This is the lid and load floor of an outdoor robot. It closes a hull 922 × 410 mm on a soft seal and carries 50 kg anywhere behind its lidar.

Measured from the hull's middle, it rests on cross members at x −411, −229, 181 and 411 mm, each with M6 nuts at y ±150, which payloads must also be able to use. At x 396 stands the lidar's support, held from below by four M4 screws on a 44 mm square; it passes 9 W of heat down. A plastic housing around it has M5 inserts at x 296 and 432, y ±80. Two cables pass through an M25 gland at x 316. People lift it off by its edges in the rain. The nose and tail reach under its ends and leave a gap of about 4 mm at most. The firm needs 120 a year.

Stiffness sets the thickness. The longest span is 410 mm; 490 N at its middle bends a 6.35 mm aluminium plate by about 1.1 mm at 18 MPa, if the full width carries. A 3 mm sheet would sag about 10 mm.

I use 5052-H32, laser-cut to 948 × 424 mm and powder coated. It overhangs the hull by 13 mm at the ends and by 7 mm at the sides, where water drips clear of the seal. Fingers find a hold only at the sides, on those 7 mm; the gap above the nose and tail is too narrow for them. Both edges of that overhang have a 0.5 mm chamfer for the same hands.

Eight countersunk holes keep the M6 heads flush, so loads slide on freely. A payload's own screws can take their places. The lidar support's seat stays free of paint so that heat passes. The gland's thread is cut straight into the plate.

The part in CadQuery (millimetres):

```python
"""Deck. Its top lies on z = 0, and x = 0 lies 24 mm behind the hull's middle."""

import cadquery as cq

HULL_FRONT = 485
HULL_REAR = -437
DECK_T = 6.35
DECK_Y = 212
DECK_OVERHANG = 13
DECK_CORNER_R = 3
DECK_CHAMFER = 0.5  # on both edges of the overhang, where a hand takes hold
HULL_MID, HULL_L = (HULL_FRONT + HULL_REAR) / 2, HULL_FRONT - HULL_REAR
MEMBERS = [-387, -205, 205, 435]  # the battery lifts out between the middle two
DECK_SCREW_Y = 150  # flush M6, whose nuts also take the payload's screws
GLAND_THREAD = 25
LIDAR_X = 420
PLINTH_SCREWS = [(x, s * 80) for x in (-100, 36) for s in (-1, 1)]
LIDAR_SCREWS = [(i * 22, j * 22) for i in (-1, 1) for j in (-1, 1)]
LIDAR_LEAD_X = -80
DECK_GLAND = (LIDAR_X + LIDAR_LEAD_X, 0)  # for lidar and receiver


def shifted(at, spots):
    return [(at[0] + x, at[1] + y) for x, y in spots]


DECK_SCREWS = [(x, s * DECK_SCREW_Y) for x in MEMBERS for s in (-1, 1)]


deck = (
    cq.Workplane("XY", origin=(HULL_MID, 0, -DECK_T))
    .box(HULL_L + 2 * DECK_OVERHANG, 2 * DECK_Y, DECK_T, centered=(True, True, False))
    .edges("|Z")
    .fillet(DECK_CORNER_R)
    .faces("|Z")
    .edges()
    .chamfer(DECK_CHAMFER)
    .faces(">Z")
    .workplane(origin=(0, 0, 0))
    .pushPoints(shifted((LIDAR_X, 0), PLINTH_SCREWS))
    .hole(5.5)
    .pushPoints(DECK_SCREWS)
    .cskHole(6.6, 13.5, 90)
    .pushPoints(shifted((LIDAR_X, 0), LIDAR_SCREWS))
    .hole(4.5)
    .pushPoints([DECK_GLAND])
    .hole(GLAND_THREAD)
)

result = deck
```
